A sleeve slides on a drill rig's column. It is 168 mm across and 250 mm long, slit along its length by a 6 mm gap, so that wear in its bushes can be taken up. On one side of the slit is a lug with jacking screws. You design its opposite number.

From the sleeve's axis, along the slit:
- three M12 clamp screws cross at 96 mm, at mid-height and 75 mm above and below; their nuts bear on your part;
- two M12 jacking screws come from the other lug at 112 mm, 37.5 mm above and below the middle, and press on your part's face to lock the setting.

The screws set the running play and never squeeze the sleeve tight on the column. The part is fixed to the sleeve for good. It works in the wet; 200 a year.

A plain length of flat bar does this: 40 x 20 mm S355, sawn 180 mm long, drilled, tumbled, welded along the slit's edge and painted with the sleeve.

It stands from 84 to 124 mm from the sleeve's axis. So the clamp screws pull only 12 mm out from the weld, and bend the lug little. The jacking screws at 112 mm are centred 12 mm inside the outer edge, so their whole ends bear on the bar. There are no holes at their places, since they need a flat face to push on.

The three holes are 13.5 mm, so the screws pass freely as the gap closes, and sit 8 mm off the bar's middle, toward the sleeve. The outer ones are 15 mm from the ends. The nuts' corners reach 10.4 mm from the screws' axes, to within 1.6 mm of the welded edge. So on the nuts' side the weld stays flush with the bar's face for 15 mm each way from each hole, in the 3 mm hollow that the round sleeve leaves under the bar; between these places it can stand up as a fillet. The 20 mm thickness keeps the lug stiff between the three screws, so that the play comes out even along the sleeve.

The model, in build123d:

```python
"""Clamp lug. Its origin is the bar's middle, 104 mm from the sleeve's axis; x points toward that axis, y across the slit and z along the sleeve."""

from build123d import *

G38 = 16.66
G1 = 33.25
CLEARANCE = {5: 5.5, 6: 6.6, 8: 9, 10: 11, 12: 13.5, 16: 17.5, 20: 22, G38: 17.5, G1: 34.5}
SLEEVE_D = 168
CLAMP_LUG = (40, 180, 20)
CLAMP_Y = 96
CLAMP_STEP = 37.5
CLAMP_ZS = [CLAMP_STEP * k for k in (-2, 0, 2)]


def section(*corners):
    """Half the section of a round piece through (diameter, z) corners; a third number chamfers that corner."""
    points, path = [Vector(c[0] / 2, 0, c[1]) for c in corners], []
    for k, (corner, point) in enumerate(zip(corners, points)):
        near = points[k - 1], points[(k + 1) % len(points)]
        path += [point + (other - point).normalized() * corner[2] for other in near] if len(corner) > 2 else [point]
    return Face(Wire.make_polygon(path))


def at(origin, z_dir=(0, 0, 1), x_dir=None):
    """A place with its z axis along z_dir."""
    return Plane(origin, x_dir or ((1, 0, 0) if abs(z_dir[0]) < 1e-6 else (0, 0, 1) if abs(z_dir[2]) < 1e-6 else (0, 1, 0)), z_dir).location


class Cut(BasePartObject):
    """A round cut down from each current location, by its section."""

    def __init__(self, *corners):
        super().__init__(Solid.revolve(section(*corners), 360, Axis.Z), mode=Mode.SUBTRACT)


class Through(Cut):
    def __init__(self, d, depth):
        super().__init__((0, 3), (d, 3), (d, -depth), (0, -depth))


class Block(BasePartObject):
    """A box, centred in x and y, from z0 to z1 at each current location."""

    def __init__(self, w, h, z0, z1, mode=Mode.ADD):
        super().__init__(Solid.make_box(w, h, z1 - z0, Plane((-w / 2, -h / 2, z0))), mode=mode)


def lug_holes(y, zs):
    return [at(((SLEEVE_D + CLAMP_LUG[0]) / 2 - y, CLAMP_LUG[2] / 2, z), (0, 1, 0)) for z in zs]


width, length, thick = CLAMP_LUG
with BuildPart() as lug:
    Block(width, thick, -length / 2, length / 2)
    with Locations(lug_holes(CLAMP_Y, CLAMP_ZS)):
        Through(CLEARANCE[12], thick)

result = lug.part
```
